The moving face of a pneumatic slide: customers bolt their tooling to it. Datum: cylinder axis and the plate's rear face.
- Two 12 mm guide shafts at 27 mm each side reach 6 mm into the plate; their ends are tapped M6.
- The 10 mm piston rod reaches 1 mm in, on the axis; its end is tapped M5. It may lie up to 0.2 mm off the shafts' centre line and must not be forced.
- Tooling on the front face: four 1/4-20 screws on 19.05 x 31.75 (the long side across the shafts), up to 12 mm deep, and two 3/16 inch dowels 31.75 apart, true to the shafts.
- Load: 314 N push at the centre, held back at the shafts; 9.6 kg of tooling.
- The station's surface lies 18.7 mm below the axis.
- It moves, so keep it light. 3,000 a year.

Depth of thread sets the thickness here, not load. The blind tooling holes need 12 mm of thread and 15 of drilling plus the point, so 19 mm leaves about 3 mm behind them. In bending, with the tooling hanging, the plate sees (314 + 94) / 2 x 27 / 1200 = 4.6 MPa, which 6061-T6 carries easily at a third of steel's weight.

It is milled from flat bar, 76 x 31, and clears the station by 3.2 mm.

Each shaft sits in a close 12 mm seat 6 deep and is drawn in by an M6 screw from the front, its head in a counterbore 6.5 mm deep so that tooling lies flat. The rod gets an 11 mm recess and a 5.5 mm hole for its M5 screw. This lets it shift 0.25 mm to its own line.

The dowel holes run right through, so they can be reamed from the rear in the set-up that bores the shaft seats.

CAD program (CadQuery, mm):

```python
"""Tool plate. Its front face is on z = 0 and its rear face on z = PLATE_T; the cylinder axis is z, x points up from the station, y runs across the shafts."""

import math
import cadquery as cq

EDGE = 0.3  # edge break and small lead-in
UNC_1_4 = (6.35, 1.27, 5.1)  # 1/4-20 UNC
BODY_W = 76
SHAFT_Y = 27
MOUNT_PITCH = 31.75  # 1 1/4 inch, across the shafts: tapped holes and dowels
DOWEL_D = 4.76  # for 3/16 inch dowels
DRILL_POINT = 140
SHAFT_D = 12
PLATE_T = 19
PLATE_W = BODY_W
PLATE_H = 31
PLATE_EDGE = 0.4
PLATE_R = 0.5
SHAFT_SEAT = 6
ROD_SEAT = 1
ROD_SEAT_D = 11  # wide of the rod, which finds its own place
HEAD_DEPTH = 6.5
SHAFT_SCREW = (6.6, 11, 16)  # clearance hole, counterbore, length
ROD_SCREW = (5.5, 10, 20)
TOOL_PITCH = 19.05  # tapped holes on 3/4 x 1 1/4 inch
TOOL_THREAD = 12
TOOL_DRILL = 15
SIDES = (-1, 1)
SHAFTS = [(0, side * SHAFT_Y) for side in SIDES]
TOOL_HOLES = [(row * TOOL_PITCH / 2, side * MOUNT_PITCH / 2) for side in SIDES for row in SIDES]
TOOL_DOWELS = [(0, side * MOUNT_PITCH / 2) for side in SIDES]


def point_length(d, angle=DRILL_POINT):
    """Length of a drill's point."""
    return d / 2 / math.tan(math.radians(angle / 2))


def tapped(thread, length, depth):
    """A blind tapped hole, its thread plain at the major diameter."""
    major, _, drill = thread
    outline = [
        (0, 0),
        (major / 2, 0),
        (major / 2, length),
        (drill / 2, length),
        (drill / 2, depth),
        (0, depth + point_length(drill)),
    ]
    return cq.Workplane("XZ").polyline(outline).close().revolve(360, (0, 0, 0), (0, 1, 0))


tool_hole = tapped(UNC_1_4, TOOL_THREAD, TOOL_DRILL).val()

plate = (
    cq.Workplane("XY")
    .box(PLATE_H, PLATE_W, PLATE_T, centered=(True, True, False))
    .edges("|Z")
    .fillet(PLATE_R)
    .faces("<Z or >Z")
    .edges()
    .chamfer(PLATE_EDGE)
)

# Rear face: seats for the shafts and the rod
plate = (
    plate.faces(">Z")
    .workplane(origin=(0, 0, PLATE_T))
    .pushPoints(SHAFTS)
    .hole(SHAFT_D, SHAFT_SEAT)
    .faces(">Z")
    .workplane(origin=(0, 0, PLATE_T))
    .hole(ROD_SEAT_D, ROD_SEAT)
)

# Front face: counterbored screw holes
plate = (
    plate.faces("<Z")
    .workplane(origin=(0, 0, 0))
    .pushPoints(SHAFTS)
    .cboreHole(*SHAFT_SCREW[:2], HEAD_DEPTH)
    .faces("<Z")
    .workplane(origin=(0, 0, 0))
    .cboreHole(*ROD_SCREW[:2], HEAD_DEPTH)
)

# Tool face: four 1/4-20 holes, and two 3/16 inch dowel holes that run through, to be reamed with the shaft seats
plate = plate.cut(
    cq.Workplane("XY").pushPoints(TOOL_HOLES).eachpoint(lambda loc: tool_hole.moved(loc), True)
)
plate = plate.faces("<Z").workplane(origin=(0, 0, 0)).pushPoints(TOOL_DOWELS).hole(DOWEL_D)

# Chamfered mouths on every hole, front and rear
result = (
    plate.faces("<Z or >Z")
    .edges("%CIRCLE")
    .filter(lambda e: e.radius() > PLATE_R)
    .chamfer(EDGE)
)
```
